- Ties a padded cuff round thigh or calf to a powered leg link.
- Datum: the link's inner face and its middle line. The limb's axis is 88 from the face; the cuff's outside has a radius of 80. The calf's cuff is in two halves, which stop 21 ahead of and behind the middle line.
- Link: four M5 threads, ±15 along the limb, 10 and 30 ahead of the middle line.
- At the calf, a strap, 38 wide and 2 thick, comes round the back of the limb and ends in a sewn eye on this piece.
- A webbing loop, 25 wide, is held on its outside 30 degrees round from the link by two M5 screws 28 apart.
- Load: the joint's peak of 157 N m acts 98 from its axis, 1.6 kN, shared by two sides: 800 N in the strap.
- Skin and clothes pass its edges. 160 a year.

The cuff's radius and the link's distance differ by 8 mm, so an 8 mm plate lies flat on the link and runs straight into an arc of radius 80. It is 6061, laser-cut 56 wide and rolled.

The arc turns 46 degrees and goes on as a straight tail of 30, which points along the strap's pull, so the strap doesn't kink. A slot, 9 × 42, takes the eye. The 10 mm bar behind it sees about 32 MPa.

The pull passes some 30 mm from the nearer row of link screws: 800 N × 30 = 24 N m. Beside the holes 45 × 8² / 6 = 480 mm³ remains, so 50 MPa, a little more at the countersinks.

The link screws are sunk flush on the limb's side. The thigh's cuff covers them all; at the calf, the row 10 ahead of the middle line lies open in the 41 mm gap between the cuff's halves, so its heads mustn't stand proud. The loop's holes are tapped in the plate. Corners are rounded by 5, and tumbling takes the edges off.

CAD program (OpenSCAD, mm):

```openscad
// Cuff cradle. Origin: on the link's inner face, 40 ahead of its middle line. X runs to the rear, Y toward the limb, and Z along it.

$fn = 96;

CUFF_R = 80;
CRADLE_T = 8;
CRADLE_W = 56;
CRADLE_LEG = 40;
CRADLE_SCREWS = [for (x = [-15, 15], y = [-30, -10]) [x, y]];
CUFF_Z = -CUFF_R - CRADLE_T;
CRADLE_WRAP = 46;
CRADLE_TAIL = 30;
CRADLE_SLOT = [11, 20];  // the calf strap's eye goes through the slot in its tail
CRADLE_CORNER = 5;
CRADLE_LOOP_AT = 30;
CRADLE_LOOP_SCREWS = [-14, 14];
CALF_STRAP_W = 38;
CLEAR_5 = 5.5;  // clearance hole
SUNK_5 = 11.2;  // countersink for ISO 10642
eps = 0.01;

half = CALF_STRAP_W / 2 + 2;

// A point on the bend, r from the cuff's axis and a degrees along.
function bend(r, a) = [CRADLE_LEG + r * sin(a), -CUFF_Z - r * cos(a)];

tail = bend(-CUFF_Z, CRADLE_WRAP);

// Hole down from z = 0, countersunk if it has a head.
module hole(d, depth, head = 0) {
    translate([0, 0, -depth]) cylinder(d = d, h = depth + eps);
    if (head > 0) {
        sink = (head - d) / 2;
        translate([0, 0, -sink]) cylinder(d1 = d, d2 = head + 2 * eps, h = sink + eps);
    }
}

// Cuts an (x, z) outline through the sheet's thickness.
module through_sheet() {
    translate([0, CRADLE_T + eps, 0])
        rotate([90, 0, 0])
            linear_extrude(CRADLE_T + 2 * eps) children();
}

// Waste outside the two rounded corners of an end at x = 0.
module corners(r) {
    for (m = [0, 1])
        mirror([0, m])
            translate([0, -CRADLE_W / 2])
                difference() {
                    translate([-eps, -eps]) square(r + eps);
                    translate([r, r]) circle(r);
                }
}

module at_tail() {
    translate([tail[0], tail[1], 0]) rotate([0, 0, CRADLE_WRAP]) children();
}

// Side view of the bent sheet.
module section() {
    along = CRADLE_TAIL * [cos(CRADLE_WRAP), sin(CRADLE_WRAP)];
    polygon(concat(
        [[0, 0]],
        [for (a = [0 : CRADLE_WRAP]) bend(-CUFF_Z, a)],
        [tail + along, bend(CUFF_R, CRADLE_WRAP) + along],
        [for (a = [CRADLE_WRAP : -1 : 0]) bend(CUFF_R, a)],
        [[0, CRADLE_T]]
    ));
}

module cuff_cradle() {
    difference() {
        linear_extrude(CRADLE_W, center = true) section();

        // Rounded ends
        through_sheet() corners(CRADLE_CORNER);
        at_tail() through_sheet()
            translate([CRADLE_TAIL, 0]) mirror([1, 0]) corners(CRADLE_CORNER);

        // Strap slot
        at_tail() through_sheet()
            translate([CRADLE_SLOT[0], -half])
                offset(r = 2) offset(delta = -2)
                    square([CRADLE_SLOT[1] - CRADLE_SLOT[0], 2 * half]);

        // Countersunk screws into the link
        for (p = CRADLE_SCREWS)
            translate([CRADLE_LEG + p[1], CRADLE_T, p[0]])
                rotate([-90, 0, 0]) hole(CLEAR_5, CRADLE_T + eps, SUNK_5);

        // Loop screws, square to the bend
        for (z = CRADLE_LOOP_SCREWS)
            translate([CRADLE_LEG, -CUFF_Z, z])
                rotate([0, 0, CRADLE_LOOP_AT])
                    translate([0, CUFF_Z, 0])
                        rotate([90, 0, 0]) hole(5, CRADLE_T + 1);
    }
}

cuff_cradle();
```
